A circuit breaker's front cover has an upright slot through which a fitter puts a bar to close the breaker by hand. Most of the time the slot must be shut against dust and fingers, and that is this part's job. It has to push in by thumb, stay put through the jolts of switching, and pull out again without tools.

The slot has round ends and is 145 long and 26 wide, in 1.5 mm sheet steel. A printed film 0.5 thick covers the sheet's front, and its slot is 1 mm wider all told. Keep within 10 mm behind the sheet, where the closing lever moves. Indoor use, 1,200 a year.

I want a plug that holds by its own spring, so it is moulded in LDPE, soft enough for an unbroken skirt to give as it goes in. The skirt is 0.05 smaller than the slot on each side. A bead behind the sheet stands 0.35 beyond the slot's edge, and the grip between bead and flange is 2.0, for 1.5 of steel and 0.5 of film. The bead passes the film freely, since the film's slot is wider.

The flange is 1.2 thick and overlaps the steel by 2.5 all round, so it also hides the film's cut edge. The skirt ends 3.6 behind the flange, well clear of the lever. Because the bead is an undercut, the outside is formed by two slides, with an edge gate in the middle of one side.

With a smooth front, the plug couldn't be pulled out without tools. Its flange lies flat on the film with nothing to hold, and a fingernail that lifts the edge only turns the bead further behind the steel. So the front has a grip rib 25 long, 10 high and 2 thick at its root, upright in the middle of the face. Pulled there, the face bows outward and draws the bead in from both long sides. The bead lies 2.6 below the middle of the face's thickness, so a turn of 0.35 / 2.6, or about 8°, at the face's edges frees it. The rib tapers by 1° a side, to draw straight out of the mould's front half.

CAD program (CadQuery, mm):

```python
"""Slot plug. Shuts the slot for the manual closing bar."""

import cadquery as cq

PANEL_T = 1.5
FASCIA_T = 0.5
SLOT_W = 26
SLOT_L = 145
SNAP_WALL = 1.2
SNAP_PLAY = 0.05
SNAP_BARB = 0.35
SNAP_L = 1.6
GRIP_L = 25
GRIP_H = 10
GRIP_T = 2  # at its root
GRIP_DRAFT = 1


def snap_section(hole, grip, flange):
    """Half of a cap whose bead snaps behind a sheet."""
    r, bead, rim, tip = hole / 2 - SNAP_PLAY, hole / 2 + SNAP_BARB, hole / 2 + flange, -grip - SNAP_L
    return (
        cq.Sketch()
        .polygon([
            (0, 0), (r - 0.9, 0), (r - 0.8, tip), (r - 0.2, tip), (bead, -grip - 0.4), (bead, -grip),
            (r, -grip), (r, 0), (rim, 0), (rim, SNAP_WALL), (0, SNAP_WALL), (0, 0),
        ])
        .vertices(cq.selectors.NearestToPointSelector((r - 0.9, 0, 0)))
        .fillet(0.5)
        .reset()
        .vertices(cq.selectors.NearestToPointSelector((rim, SNAP_WALL, 0)))
        .fillet(0.6)
        .reset()
    )


half, section = (SLOT_L - SLOT_W) / 2, snap_section(SLOT_W, FASCIA_T + PANEL_T, 2.5)

straight = cq.Workplane("XZ").placeSketch(section).extrude(half, both=True).mirror("YZ", union=True)
end = cq.Workplane("XZ", origin=(0, half, 0)).placeSketch(section).revolve(180, (0, 0, 0), (0, 1, 0))

# Pulled by this rib, the face bows outward and draws the bead in
grip = cq.Workplane("XY", origin=(0, 0, SNAP_WALL)).rect(GRIP_T, GRIP_L).extrude(GRIP_H, taper=GRIP_DRAFT)

result = straight.union(end).union(end.mirror("XZ")).union(grip)
```
